Guides boards on edge over a jointer's cutter. Datum: foot of its face above the cutter's axis; x against the feed, heights from the table.

- Tables reach 584 mm to each side. The board needs at least 100 mm of height.
- Stands on its lower edge, and tilts on that edge by 45 degrees each way.
- Knives: circle radius 33 mm, axis 33 mm below the table. The fence passes over them.
- Two hinge lugs, 16 mm wide and from 44 to 104 mm high, at x ±68.5. They sit on seats 18 mm behind the face, each with M6 screws at heights 66 and 82 mm.
- A tilting handle with an M8 thread.
- At 45 degrees a stop screw at x 34 meets the back, low down.
- 80 N sideways at the top edge, beside the cutter.
- 1,500 a year.

A long straight face that stays true suggests cast iron, cast face down so that the soundest metal is on the working side. The face and foot are then milled and the face is ground. The fence is 885 mm long and 125 mm high, with a 6 mm plate inside a rim up to 28 mm deep, open at the back.

The foot is a toe only 3 mm wide. Behind it the metal rises at about 46 degrees, so the back clears the table when the fence leans 45 degrees.

Over the knives the toe is cut away, 10 mm high and 52 mm wide. The nearest corner is then 9 mm from the cutting circle when the fence is square.

Above this relief the back is thickened to 22 mm, which gives the stop screw solid metal to meet. Raised pads carry the seats for the lugs and the handle, and are faced in one pass at 18 mm.

CAD program (FreeCAD, mm):

```python
"""Fence, lying on its back: heights from the table run along y, and the face is at z = 0, looking up."""

import FreeCAD as App
import Part
from FreeCAD import Vector
from math import radians, tan

DRAFT = 1
STOCK = 2
FILLET = 3
LEAN = tan(radians(DRAFT))
FENCE_X = (-500, 385)
FENCE_H = 125
FENCE_T = 28
FENCE_PLATE = 6
TOE = 3
BEVEL_EDGE = ((-1.4, TOE - 1.4), (FENCE_T - TOE + 1, FENCE_T))  # (height, depth): the back of the toe clears the table at 135 degrees
HEEL_X, HEEL_H, HEEL_T, RELIEF_X, RELIEF_H = 44, 32, 22, 26, 10  # over the knives the toe and its bevel are raised
HANDLE_AT = (130, 96)
LUG_X = 68.5
LUG_W = 16
LUG_SEAT = 18
PIN_H = (52, 96)
LUG_SCREW_H = (66, 82)
PITCH = {3: 0.5, 4: 0.7, 5: 0.8, 6: 1, 8: 1.25, 10: 1.5, 12: 1.75}


def block(x, y, z):
    size = [abs(b - a) for a, b in (x, y, z)]
    return Part.makeBox(*size, Vector(min(x), min(y), min(z)))


def outline(x, y, z, r):
    """A rectangle with rounded corners, at height z."""
    (x0, x1), (y0, y1) = x, y
    corners = [
        (x1 - r, y0 + r, 270),
        (x1 - r, y1 - r, 0),
        (x0 + r, y1 - r, 90),
        (x0 + r, y0 + r, 180),
    ]
    arcs = [Part.makeCircle(r, Vector(cx, cy, z), Vector(0, 0, 1), a, a + 90) for cx, cy, a in corners]
    edges = []
    for i, arc in enumerate(arcs):
        edges.append(Part.makeLine(arcs[i - 1].Vertexes[-1].Point, arc.Vertexes[0].Point))
        edges.append(arc)
    return Part.Wire(edges)


def pad(x, y, z0, z1, r=5):
    """A rounded block that narrows from z0 to z1."""
    lean = abs(z1 - z0) * LEAN
    end = outline((x[0] + lean, x[1] - lean), (y[0] + lean, y[1] - lean), z1, r - lean)
    return Part.makeLoft([outline(x, y, z0, r), end], True, True)


def pocket(x, y, z0, z1, r=5):
    """A cast hollow, filleted at its floor z1."""
    body = pad(x, y, z0, z1, r + FILLET)
    floor = [e for e in body.Edges if all(abs(v.Z - z1) < 1e-4 for v in e.Vertexes)]
    return body.makeFillet(FILLET, floor)


def boss(x, y, d, z0, z1):
    height = abs(z1 - z0)
    direction = Vector(0, 0, z1 - z0)
    return Part.makeCone(d / 2, d / 2 - height * LEAN * 1.5, height, Vector(x, y, z0), direction)


def both(v):
    return -v, v


def tapped_hole(x, y, d, depth):
    """A threaded hole up from the lug seat. Under a thread the core hole runs on for two pitches."""
    core, end = d - PITCH[d], depth + 2 * PITCH[d]
    profile = [
        (0, -0.4),
        (d / 2, -0.4),
        (d / 2, depth),
        (core / 2, depth),
        (core / 2, end),
        (0, end + 0.3 * core),
        (0, -0.4),
    ]
    face = Part.Face(Part.makePolygon([Vector(x + r, y, h - LUG_SEAT) for r, h in profile]))
    return face.revolve(Vector(x, y, 0), Vector(0, 0, 1), 360)


FENCE_HOLES = [(x, h, 6, 11.5) for x in both(LUG_X) for h in LUG_SCREW_H] + [(*HANDLE_AT, 8, 11)]
LUG_H = (PIN_H[0] - 8, PIN_H[1] + 8)


def knife_relief():
    sections = []
    for depth, rise in ((-STOCK, 0), (TOE, 0), (FENCE_T, FENCE_T - TOE)):
        lean = (depth + STOCK) * LEAN
        top = RELIEF_H + rise + lean
        sections.append(outline(both(RELIEF_X + lean), (top - 60, top), -depth, 6))
    return Part.makeLoft(sections, True, True)


def fence_casting():
    (x0, x1), rim = FENCE_X, FENCE_PLATE
    profile = [(-1.5, STOCK), *[(h, -depth) for h, depth in BEVEL_EDGE], (200, -FENCE_T), (200, STOCK), (-1.5, STOCK)]
    bevel = Part.Face(Part.makePolygon([Vector(-600, y, z) for y, z in profile])).extrude(Vector(1200, 0, 0))
    raw = (
        pad(FENCE_X, (-20, FENCE_H), STOCK, -FENCE_T, 8)
        .cut(pocket((x0 + rim, x1 - rim), (20, FENCE_H - rim), -FENCE_T, -rim))
        .cut(pocket((x0 + rim, x1 - rim), (-20, 40), -FENCE_T, -17))
        .fuse(pad(both(HEEL_X), (-10, HEEL_H), -rim, -HEEL_T, 4))
        .removeSplitter()
        .common(bevel)
        .cut(knife_relief())
    )
    for x in both(LUG_X):
        raw = raw.fuse(pad((x - LUG_W / 2, x + LUG_W / 2), (LUG_H[0] - 2, LUG_H[1] + 2), -rim, -LUG_SEAT - STOCK, 4))
    return raw.fuse(boss(*HANDLE_AT, 18, -rim, -LUG_SEAT - STOCK)).removeSplitter()


fence = (
    fence_casting()
    .cut(block(both(600), (-5, 130), (0, 5)))
    .cut(block(both(600), (-5, 0), (-10, 0)))
    .cut(block((-100, HANDLE_AT[0] + 20), (LUG_H[0] - 4, LUG_H[1] + 4), (-LUG_SEAT, -FENCE_T)))
)
for hole in FENCE_HOLES:
    fence = fence.cut(tapped_hole(*hole))

result = fence.removeSplitter()
Part.show(result)
```
